This is the top half of a toy helicopter's main rotor: two blades and the hub's cap. A second pair of blades sits crosswise below it. The datum is the mast's axis, with z 0 at this part's underside.

It rests at z 0 on the lower rotor's hub, 8.1 mm across. The mast's head comes up through that hub to z 6. It is round with two flats, 5.1 mm by 4.3 over the flats at z 0, and 5.0 by 4.2 at its top. The flats run crosswise to the lower blades. It has a 1.6 mm hole down its middle, 5.8 mm deep, where the steel mast ends it. The lower rotor's disc ends 0.3 mm below z 0.

The rotor turns at 176 rpm, and its drive slips at 6 mN·m. A child may lift the 250 g toy by one blade tip. Stay within 87 mm of the axis and 25 mm above z 0. It should look like a rotor head from above. 200,000 a year.

A lift by the tip is the worst load: 2.5 N at 78 mm. Where the blade leaves its root block, 54 mm in, that is 135 N·mm on a section 13.2 × 2.3 mm, or 12 MPa. ABS takes about three times that and stays tough when dropped.

The drum's wall alone would fall short of this. The root block hangs on it 65 mm from the tip: 163 N·mm on a strip 10 × 1.5 mm is 43 MPa, about all that ABS takes. The wall on either side helps by an unknown share. So behind each blade three ribs run from the wall to the hub, one on the blade's middle line and one 3 mm to either side. They are 6.8 mm deep, 0.9 mm thick at the ceiling and 0.75 mm at their lower edge. The root block is only 4 mm high where it meets the wall. If just that height of the ribs took the load, it would be 26 MPa, where two ribs would see 39 MPa. At the hub, 75 mm from the tip, their full depth takes 188 N·mm at 10 MPa.

It is one injection moulding, parted on the flat underside, so all the relief points up and has no undercut. The star's sides and the screw's hole and recess have 1° of draft. The cap is a drum 27.2 mm across and 8.3 high, with a star on top and moulded knuckles at the blade roots. It is cored from below to a 1.5 mm wall, which leaves a hub round the mast's head. Under a solid star, though, the top would be 3 mm thick, and the arms might show sink marks. So the star is hollowed from above, down to the drum's top, inside a rim 1 mm wide. Pockets from below would run into the ribs. The last 2 mm of each arm stay solid, and may still sink a little.

The keyed socket has 0.05 mm of play on each side and ends 0.3 mm above the head, so the part seats on the lower hub and not on the key. One 2 × 7 mm tapping screw, sunk in the star, goes into the head's hole and clamps both rotors. Its tip stops 0.6 mm short of the steel, so a longer one won't do. It has 1.5 mm of plastic under its head.

CAD program (CadQuery, mm):

```python
"""Upper rotor."""

import math
import cadquery as cq

WALL = 1.5
DRAFT = 1  # degrees
CORE_DRAFT = 0.6  # degrees, on ribs, bosses and bores
GROOVE, GROOVE_DEPTH = 0.5, 0.3  # panel lines
BLADE_R, BLADE_HALF, BLADE_T = 78, 6.6, 2.3
TIP_FROM, TIP_SWEEP = 66, 3
DISC_Z = 99.2
DISC_R = 13
DRUM_Z, DRUM_R, DRUM_H = 104.4, 13.6, 8.3
STAR_R, STAR_INNER_R, STAR_H = 10, 5, 1.5
KNUCKLES, KNUCKLE_R, KNUCKLE_H = ((15.2, 4.6), (22.8, 6.4)), 2, 5.2  # (along, across)
HEAD_TOP = 110.4
KEY_D = 5.2
KEY_FLATS = 4.4
ROTOR_SEAT = 7.8  # of the screw in the star
SMALL_CLEAR_R = 1.1


def outline(corners, plane="XY", z=0):
    """A closed wire through corners (u, v) or (u, v, radius)."""
    work = cq.Workplane(plane, origin=(0, 0, z))
    for k, corner in enumerate(corners):
        at = start = cq.Vector(*corner[:2])
        if len(corner) == 3:
            back, on = ((cq.Vector(*corners[i % len(corners)][:2]) - at).normalized() for i in (k - 1, k + 1))
            half = back.getAngle(on) / 2
            run = corner[2] / math.tan(half)
            start = at + back * run
            middle = at + (back + on).normalized() * (corner[2] * (1 / math.sin(half) - 1))
            end = at + on * run
        work = work.lineTo(start.x, start.y) if k else work.moveTo(start.x, start.y)
        if len(corner) == 3:
            work = work.threePointArc(middle, end)
    return work.close()


def inset(corners, gap):
    """The corners with each edge moved inward by the gap."""
    at = [cq.Vector(*corner[:2]) for corner in corners]
    sides = list(zip(at, at[1:] + at[:1]))
    sense = math.copysign(1, sum(a.cross(b).z for a, b in sides))
    inward = [cq.Vector(0, 0, sense).cross(b - a).normalized() for a, b in sides]
    moved = []
    for k, corner in enumerate(corners):
        m, n = inward[k - 1], inward[k]
        turn = m.cross(n).z
        point = (corner[0] + gap * (n.y - m.y) / turn, corner[1] + gap * (m.x - n.x) / turn)
        moved.append(point + tuple(max(r - math.copysign(1, turn * sense) * gap, 0.4) for r in corner[2:]))
    return moved


def oblong(u0, u1, v0, v1, *radius):
    return [(u0, v0, *radius), (u0, v1, *radius), (u1, v1, *radius), (u1, v0, *radius)]


def both_sides(half):
    """A plan outline from its corners on one side of the X axis."""
    return [*half, *((c[0], -c[1], *c[2:]) for c in reversed(half))]


def prism(corners, start, end, draft=0):
    """The outline at height start, drawn to end; it narrows by the draft."""
    if not draft:
        return outline(corners, z=start).extrude(end - start)
    small = inset(corners, abs(end - start) * math.tan(math.radians(draft)))
    wires = [outline(corners, z=start).val(), outline(small, z=end).val()]
    return cq.Workplane(obj=cq.Solid.makeLoft(wires, True))


def post(radius, start, end, draft):
    """A round of that radius at height start, drawn up to end; it narrows by the draft."""
    length = end - start
    top = radius - length * math.tan(math.radians(draft))
    return cq.Workplane(obj=cq.Solid.makeCone(radius, top, length, cq.Vector(0, 0, start)))


def turned(corners):
    """A profile of (radius, height) corners revolved about the Z axis."""
    return outline(corners, "XZ").revolve(360, (0, 0), (0, 1))


def stroke(a, b, width=GROOVE):
    """The outline of a straight line of that width."""
    along = (cq.Vector(*b) - cq.Vector(*a)).normalized() * (width / 2)
    return [(p[0] + s * along.x - t * along.y, p[1] + s * along.y + t * along.x) for p, s, t in ((a, -0.5, 1), (b, 0.5, 1), (b, 0.5, -1), (a, -0.5, -1))]


def blade():
    """One blade along +X with its knuckles, cored from below."""
    w, (inner, outer) = BLADE_HALF, KNUCKLES
    plan = ((outer[0], -w), (TIP_FROM, -w, 12), (BLADE_R, -w + TIP_SWEEP + 1.6, 2), (BLADE_R, w + TIP_SWEEP - 0.6, 2), (TIP_FROM, w, 20), (outer[0], w))
    body = prism(plan, 0, BLADE_T, DRAFT)
    body = body.faces(">Z").edges().filter(lambda e: e.Center().x > outer[0] + 1).fillet(0.5)
    for a, b in (((TIP_FROM, -w - 1), (TIP_FROM, w + 1)), ((TIP_FROM, -2), (BLADE_R + 1, 1.4))):
        body = body.cut(prism(stroke(a, b), BLADE_T - GROOVE_DEPTH, BLADE_T + 1))
    body = body.union(prism(both_sides(((DISC_R - 1.4, inner[1] + 0.4), (outer[0] + 1.4, outer[1] - 0.6))), 0, KNUCKLE_H - 1.2, DRAFT))
    knuckle = turned(((0, 0), (KNUCKLE_R, 0), (KNUCKLE_R - 0.1, KNUCKLE_H, 0.7), (0, KNUCKLE_H)))
    for x, y in KNUCKLES:
        for way in (1, -1):
            body = body.union(knuckle.translate((x, way * y, 0)))
    for y in (-2.4, 2.4):
        body = body.union(prism(oblong(inner[0] + 1.6, outer[0] - 0.6, y - 0.9, y + 0.9, 0.8), 2, KNUCKLE_H - 0.2, DRAFT))
    body = body.union(prism(oblong(inner[0] + 3, inner[0] + 4.6, -3.8, 3.8, 0.7), 2, KNUCKLE_H - 0.5, DRAFT))
    for y in (-4.2, -1.4, 1.4, 4.2):
        body = body.union(prism(oblong(outer[0] + 1, outer[0] + 6, y - 1, y + 1, 0.9), 2, BLADE_T + 1, DRAFT))
    return body.cut(prism(oblong(inner[0] - 0.4, outer[0], -3, 3, 1), -1, KNUCKLE_H - 2.8, DRAFT))


def keyway(play, end):
    """The mast head's tapered round with two flats, at its height in the toy."""
    flats = KEY_FLATS / 2 + play
    key = post(KEY_D / 2 + play, DISC_Z - 0.2, end, CORE_DRAFT)
    return key.intersect(prism(oblong(-KEY_D, KEY_D, -flats, flats), DISC_Z - 0.5, end + 1, CORE_DRAFT))


star = [(r * math.cos(math.radians(36 * k + 10)), r * math.sin(math.radians(36 * k + 10)), 0.7) for k, r in enumerate((STAR_R + 1.2, STAR_INNER_R) * 5)]
one_blade = blade()
rotor = (
    one_blade.union(one_blade.rotate((0, 0, 0), (0, 0, 1), 180))
    .union(turned(((0, 0), (DRUM_R, 0), (DRUM_R - 0.2, DRUM_H, 2.4), (0, DRUM_H))))
    .union(prism(star, DRUM_H - 1, DRUM_H + STAR_H, DRAFT))
    .cut(prism(inset(star, 1), DRUM_H, DRUM_H + STAR_H + 1, -DRAFT))  # only a rim stands up, against sink marks
    .cut(turned(((KEY_D / 2 + 1.4, -1), (DRUM_R - WALL, -1), (DRUM_R - WALL - 0.2, DRUM_H - WALL, 1), (KEY_D / 2 + 1.55, DRUM_H - WALL, 0.5))))
)
for y in (-3, 0, 3):  # ribs that take the blades' bending from the wall to the hub
    rotor = rotor.union(prism(oblong(1.2 - DRUM_R, DRUM_R - 1.2, y - 0.45, y + 0.45), DRUM_H - 1.2, 0, CORE_DRAFT))
rotor = (
    rotor.cut(keyway(0.05, HEAD_TOP + 0.3).translate((0, 0, -DRUM_Z)))
    .cut(post(SMALL_CLEAR_R, HEAD_TOP - DRUM_Z, DRUM_H, -DRAFT))
    .cut(post(2.2, ROTOR_SEAT, DRUM_H + 3, -DRAFT))
)

result = rotor
```
